We need the rigid core of a robot finger's last link, 1,600 a year, for dry indoor use. Datum: the joint axis; X toward the back of the hand, Y up the finger, Z across.

- A metal tongue, 3.6 mm thick and centred on Z, carries the joint. Its blade ends at Y 18.5, between X −3.4 and 2.6, and must be held in your piece.
- Two bars flank the tongue, out to Z ±3.1. Their eyes, radius 2.2, turn about (−4.4, 2.4).
- A spring on each side, Z 3.15 to 5.35 and 6.9 across, lies round the axis. Its 6 mm leg starts near (3.1, 1) and leans 17° toward −X; it needs a shoulder to press on.
- A silicone tip is moulded over your far end from Y 21. Its outside is up to 15.4 wide and ends at Y 42.4. It must not pull off.
- Pad force: 11 N toward +X at Y 33.
- The previous link's cheeks reach up to Y 3.7; the joint bends 94° toward −X.

The piece joins a metal blade to a soft tip and carries little load, so free shape matters more than strength. Printed PA12 gives the curved body, the blind pocket and the core in one piece, without a mould.

The pocket follows the blade with 0.1 mm all round for adhesive. The body is 12 mm wide near the joint and grows to 13.4 mm at Y 21. There it steps in to a slimmer core that runs to Y 37.5, which leaves about 2.7 mm of silicone at the pad and nearly 5 mm at the end. A 3 mm hole across the core at (−4.2, 30) lets the silicone flow through and lock.

The lower front corner is cut away for the bars' eyes. On each side a sloping shoulder takes the spring's leg. At the step, 11 N × 12 mm gives about 2 MPa, so the core could hardly fail by bending.

The model, in CadQuery:

```python
"""Outer segment."""

import math
import cadquery as cq

BAR_TIP = (-4.4, 2.4)
TONGUE_W, TONGUE_R, LUG_R = 3.6, 3.6, 2.6
OUTER_ROWS = [(4.2, 6, -5.5, 5.6, 3, 3.4), (10, 6.5, -6.2, 5.8, 2.8, 3.2), (16, 6.5, -6.6, 5.3, 2.7, 3), (21, 6.7, -7.6, 4.5, 2.6, 3), (25.5, 7.4, -9.5, 3.5, 2.4, 2.8), (30, 7.7, -10.8, 2.2, 2.4, 2.8),
              (34.5, 7.6, -11.4, 0.4, 2.4, 2.8), (38.2, 6.7, -11.4, -1.6, 2.4, 2.7), (40.8, 4.9, -10.8, -3.6, 2.3, 2.5), (42, 2.8, -9.6, -5.4, 2.2, 2.2), (42.4, 0.6, -8.1, -7.1, 2, 2)]
TIP_SEAM, TIP_KEY, TIP_KEY_D = 21, (-4.2, 30), 3
SPIGOT_ROWS = [(19, 4.4, -4.8, 2.8, 3, 3), (25.5, 4.8, -6.8, 1.4, 3, 3), (32, 5, -8.4, -0.4, 3, 3), (37.5, 3.8, -8.8, -3.4, 3, 3)]
BONE_BLADE, BONE_GLUE = [(0.6, 16.5, 2), (-1.4, 16.5, 2), (-5.6, 8.2, -2)], 0.1
OUTER_RELIEF = [(-12, 0), (0, 0), (0, 4.2), (-2, 7.2), (-12, 9)]  # room for the bars' eyes
FINGER_SPRING = (0.35, 6.5, 5, (9, 6))
FINGER_SPRING_ANGLE = 17
FINGER_SPRING_Z = 3.15
SPRING_PLAY = 0.3
LEG_ROOM_TOP = 7.2
FAR = 150


def turned(p, degrees):
    c, s = math.cos(math.radians(degrees)), math.sin(math.radians(degrees))
    return p[0] * c - p[1] * s, p[0] * s + p[1] * c


def plus(p, q):
    return p[0] + q[0], p[1] + q[1]


def heading(p, q=(0, 0)):
    """Direction of p as seen from q."""
    return math.degrees(math.atan2(p[1] - q[1], p[0] - q[0]))


def belt(*circles):
    """The outline of a belt laid anticlockwise round circles (x, y, r); r < 0 is a hollow."""
    ways = [heading(b, a) - 90 + math.degrees(math.asin((a[2] - b[2]) / math.dist(a[:2], b[:2]))) for a, b in zip(circles, circles[1:] + circles[:1])]
    corners = []
    for (x, y, r), come, go in zip(circles, ways[-1:] + ways, ways):
        sweep = (go - come) % 360 if r > 0 else -((come - go) % 360)
        corners.append([plus((x, y), turned((r, 0), come + sweep * f)) for f in (0, 0.5, 1)])
    start, middle, end = corners[0]
    wp = cq.Workplane("XY").moveTo(*start).threePointArc(middle, end)
    for start, middle, end in corners[1:]:
        wp = wp.lineTo(*start).threePointArc(middle, end)
    return wp.close()


def section(y, half, low, high, n_low, n_high):
    """A superellipse across Y: n = 2 is an ellipse, 4 is full."""
    mid, edges = (low + high) / 2, []
    for rise, n in ((high - mid, n_high), (low - mid, n_low)):
        turns = [k * math.pi / 400 for k in range(401)]
        fine = [cq.Vector(mid + rise * (abs(math.sin(t)) ** (2 / n) if 0 < k < 400 else 0), y, half * math.copysign(abs(math.cos(t)) ** (2 / n), math.cos(t))) for k, t in enumerate(turns)]
        run = [0.0]
        for a, b in zip(fine, fine[1:]):
            run.append(run[-1] + (b - a).Length)
        points = [fine[0]]
        for k in range(1, 12):
            s = run[-1] * k / 12
            i = sum(r <= s for r in run) - 1
            points.append(fine[i] + (fine[i + 1] - fine[i]) * ((s - run[i]) / (run[i + 1] - run[i])))
        points.append(fine[-1])
        ways = [cq.Vector(math.copysign(run[-1] / 12, way * rise), 0, 0) for way in (1, -1)]
        edges.append(cq.Edge.makeSpline(points, tangents=ways, parameters=[float(k) for k in range(13)], scale=False))
    return cq.Wire.assembleEdges(edges)


def even(rows, count=20):
    """Rows at even steps, on curves that pass through the given ones and never overshoot them."""
    steps = [math.hypot(b[0] - a[0], max(abs(v - u) for u, v in zip(a[1:4], b[1:4]))) for a, b in zip(rows, rows[1:])]
    rates = [[(v - u) / h for u, v in zip(a, b)] for a, b, h in zip(rows, rows[1:], steps)]
    slopes = [rates[0], *([2 * p * q / (p + q) if p * q > 0 else 0 for p, q in zip(a, b)] for a, b in zip(rates, rates[1:])), rates[-1]]
    out = []
    for i in range(count):
        s, k = i * sum(steps) / (count - 1), 0
        while k < len(steps) - 1 and s > steps[k]:
            s, k = s - steps[k], k + 1
        t, h = s / steps[k], steps[k]
        out.append([(1 + 2 * t) * (1 - t) ** 2 * a + t * (1 - t) ** 2 * h * p + t * t * (3 - 2 * t) * b + t * t * (t - 1) * h * q for a, b, p, q in zip(rows[k], rows[k + 1], slopes[k], slopes[k + 1])])
    return out


def body(rows):
    """A smooth solid through the rows, along Y."""
    return cq.Workplane(obj=cq.Solid.makeLoft([section(*row) for row in even(rows)]))


def finger_spigot():
    # the soft tip keys through this hole
    key = cq.Workplane("XY").center(*TIP_KEY).circle(TIP_KEY_D / 2).extrude(FAR / 2, both=True)
    return body(SPIGOT_ROWS).cut(key)


def finger_form():
    """The outside of outer segment and tip together."""
    form = body(OUTER_ROWS).cut(cq.Workplane("XY").polyline(OUTER_RELIEF).close().extrude(FAR, both=True))
    wire, coil, _, legs = FINGER_SPRING
    shoulder = [turned(((coil + wire) / 2, y), FINGER_SPRING_ANGLE) for y in (0, legs[1] + SPRING_PLAY)]  # each spring's leg presses on it
    for k in (-1, 1):
        room = (
            cq.Workplane("XY")
            .workplane(offset=k * (FINGER_SPRING_Z - 0.2))
            .polyline([*shoulder, (OUTER_RELIEF[3][0], LEG_ROOM_TOP), (-3, 0)])
            .close()
            .extrude(k * FAR)
        )
        form = form.cut(room)
    return form


below_seam = cq.Workplane("XY").box(2 * FAR, FAR + TIP_SEAM, 2 * FAR, centered=(True, False, True)).translate((0, -FAR, 0))

# the bone's pocket, with room for glue all round
bone = [(0, 0, TONGUE_R), *BONE_BLADE, (*BAR_TIP, LUG_R)]
pocket = belt(*[(x, y, r + BONE_GLUE) for x, y, r in bone]).extrude(TONGUE_W / 2 + BONE_GLUE, both=True)

result = finger_form().intersect(below_seam).union(finger_spigot()).cut(pocket)
```
